Two stacked sheets, 442 x 350 mm and 3 mm thick together, close each end of a drone's body, and a rounded frame traps their edges against a flat metal face. Design the upright length of that frame. Measured from the panel's centre, the metal face has M4 threads at y 227 and z 0 and ±90.5; the two outer threads are shared with the next lengths of frame, which must not leave an open joint. One design has to serve the left and right sides of both ends, turned half round. It sees rain, sun and handling but no flight load, and 80 are needed a year.

Eighty a year don't justify a mould, and the section has a recess, a hollow back and stepped ends. Printing it in PA12 powder makes all of these without tools or supports.

The frame is 26 mm wide and 17 deep, with its outer edge rounded at 10 mm. A 3 mm recess takes the sheets, and the lip laps 5 mm over them. The back is hollow to 12 mm depth, which leaves a 5 mm face, but stays solid round the screws so that they don't crush it.

At each end a half-thickness tongue reaches about 8 mm past the shared screw. One end goes under its neighbour and the other goes over, so one screw clamps both and no straight gap opens. Turned half round for the opposite side, the piece has its over end at the top, where the drawn one has its under end. It fits there because the neighbours' steps are turned half round too. A gap of 0.4 mm at each step allows for printing scatter.

The part in CadQuery (millimetres):

```python
"""Side bezel."""

import cadquery as cq

BRACE_W, BRACE_T, INSERT_T = 221, 1.5, 1.5
BEZEL_W, BEZEL_WIDE, BEZEL_T, BEZEL_R, LAP = 242, 26, 17, 10, 8
BEZEL_SCREW_Y, BEZEL_SCREW_Z = 227, 181
CLEAR = {3: 3.4, 4: 4.5, 5: 5.5, 6: 6.6, 8: 9, 10: 11}

BEZEL_SCREWS = [(BEZEL_SCREW_Y, k * BEZEL_SCREW_Z / 2) for k in (-1, 0, 1)]

inner = BEZEL_W - BEZEL_WIDE
layer = BEZEL_T / 2 + 1
# each end laps over or under its neighbour at a shared screw
long_end = BEZEL_SCREW_Z / 2 + LAP - 0.2
short_end = BEZEL_SCREW_Z / 2 - LAP - 0.2
step = long_end - short_end

bezel = (
    cq.Workplane("XY", origin=(0, inner, 0))
    .box(BEZEL_T, BEZEL_WIDE, 2 * long_end, centered=(False, False, True))
    .edges(">X and >Y").fillet(BEZEL_R)
    .edges(">X and <Y").fillet(3)
)

# seat for the brace and insert
seat = cq.Workplane("XY").box(
    BRACE_T + INSERT_T, BRACE_W + 0.5, 2 * long_end + 2, centered=(False, False, True)
)
bezel = bezel.cut(seat)

# hollow from behind between its screws
hollow_from, hollow_to = BRACE_W + 3, BEZEL_W - 4
hollows = (
    cq.Workplane("YZ")
    .pushPoints([((hollow_from + hollow_to) / 2, k * BEZEL_SCREW_Z / 4) for k in (-1, 1)])
    .rect(hollow_to - hollow_from, BEZEL_SCREW_Z / 2 - 26)
    .extrude(BEZEL_T - 5)
)
bezel = bezel.cut(hollows)

under = cq.Workplane("XY", origin=(layer, inner - 1, short_end)).box(
    layer, BEZEL_WIDE + 2, step + 1, centered=False
)
over = cq.Workplane("XY", origin=(0, inner - 1, -long_end - 1)).box(
    layer, BEZEL_WIDE + 2, step + 1, centered=False
)
bezel = bezel.cut(under).cut(over)

screw_holes = cq.Workplane("YZ").pushPoints(BEZEL_SCREWS).circle(CLEAR[4] / 2).extrude(BEZEL_T)
result = bezel.cut(screw_holes)
```
